- Straight connecting link that carries elbow motion from a crank to the tail of a robot's forearm.
- Two pivots 660 mm apart, each a pressed-in needle bearing, Ø26 outside and 20 mm long. Datum: lower pivot, x toward the upper one, y toward the robot's arm.
- At the upper pivot it runs between washers 20.2 mm apart.
- A proximity switch looks at its flat side from 1.2 mm. The link must start to cover it when the switch stands at x 131, y 16 (arms folded) and at x 421, y 46.5 (arms stretched), and must leave it free in between.
- Load: 4.4 kN at peak torque, up to 15 kN at an end stop, pull or push.
- Moves with the arm, so weight counts. Spatter. 400 a year.

A flat link needs no casting: the outline is cut by laser from aluminium plate milled on both faces to 20 ± 0.1 mm, and both eyes are bored in one set-up, which fixes their distance and keeps them parallel. The plate's thickness suits the bearings and leaves 0.1 to 0.3 mm of play between the washers. Plate as rolled won't do: it can be half a millimetre too thick, and the link would not go in between them.

The bar is 32 mm wide. Pushed with 15 kN it could buckle sideways, where π² × 69,000 × 21,300 / 660² = 33 kN is the limit, about twice the load. The eyes are 44 mm across. Beside the bore 18 x 20 mm of metal is left, and 15 kN gives 42 MPa there. Radii of 30 mm lead from bar to eye.

The outline also works the switch. The bar's plain edge, 16 mm from the centreline, trips it when the arms fold. A tab reaching out to 46.5 mm trips it when they stretch. One switch guards both ends without an added part.

The part in build123d (millimetres):

```python
"""Rear link."""

import math
from build123d import *

LOWER_ARM_L = 660
LEVER_R = 198
CRANK_RISE = 5
LEAD_IN = 0.4
PRESS = 0.05
CUT = Mode.SUBTRACT


def polar(r, angle):
    return r * math.cos(math.radians(angle)), r * math.sin(math.radians(angle))


def grid(xs, ys):
    return [(x, y) for x in xs for y in ys]


def outline(points, plane=Plane.XY):
    """A closed outline; a third number rounds that corner."""
    with BuildSketch(plane) as sketch:
        Polygon(*[p[:2] for p in points], align=None)
        for p in points:
            if len(p) > 2:
                fillet(sketch.vertices().sort_by_distance((*p[:2], 0))[0], p[2])
    return sketch.sketch


def turned(profile, mode=Mode.ADD, axis="Z", at=(0, 0)):
    """Revolves (radius, height) points about "X", "Y" or "Z", through the point at."""
    k = "XYZ".index(axis)
    origin, way = (*at[:k], 0, *at[k:]), Vector(*[i == k for i in range(3)])
    across = Vector(0, 1, 0) if axis == "X" else Vector(1, 0, 0)
    revolve(outline(profile, Plane(origin, across, across.cross(way))), Axis(origin, way), mode=mode)


def seat(axis, mouth, floor, d, at=(0, 0)):
    """A bore with a lead-in at its mouth."""
    way = math.copysign(1, mouth - floor)
    turned([(0, floor), (d / 2, floor), (d / 2, mouth - way * LEAD_IN), (d / 2 + LEAD_IN + 1.5, mouth + 1.5 * way), (0, mouth + 1.5 * way)], CUT, axis, at)


FOLDED, STRETCHED, SWITCH_LEAD = 41, 137, 0.5
LINK_T = 20
LINK_W = 32


def crank_angle(included):
    """Of the crank, up from a line square to the lower arm and away from it; included: the angle between lower arm and forearm."""
    return 90 + CRANK_RISE - included


ANGLE_SWITCH_Y, ANGLE_SWITCH_Z = polar(LEVER_R, crank_angle(FOLDED + SWITCH_LEAD))[0] - LINK_W / 2, 290
LINK_EYE_R = 22
NEEDLE_D = 26 - PRESS
LINK_EYES = grid((0, LOWER_ARM_L), [0])
LINK_STRETCHED = polar(LEVER_R, crank_angle(STRETCHED - SWITCH_LEAD))  # its lower eye, when its tab trips the switch
TAB_X, TAB_Y = ANGLE_SWITCH_Z - LINK_STRETCHED[1], LINK_STRETCHED[0] - ANGLE_SWITCH_Y
LINK_TAB = [(TAB_X - 16, 0), (TAB_X - 8, TAB_Y, 3), (TAB_X + 18, TAB_Y, 3), (TAB_X + 26, 0)]

with BuildPart() as link:
    with BuildSketch() as blank:
        with Locations((LOWER_ARM_L / 2, 0)):
            Rectangle(LOWER_ARM_L, LINK_W)
        with Locations(*LINK_EYES):
            Circle(LINK_EYE_R)
        fillet([v for v in blank.vertices() if abs(abs(v.Y) - LINK_W / 2) < 0.01], 30)
        add(outline(LINK_TAB))
    extrude(amount=LINK_T)
    for at in LINK_EYES:
        seat("Z", LINK_T, 0, NEEDLE_D, at)

result = link.part
```
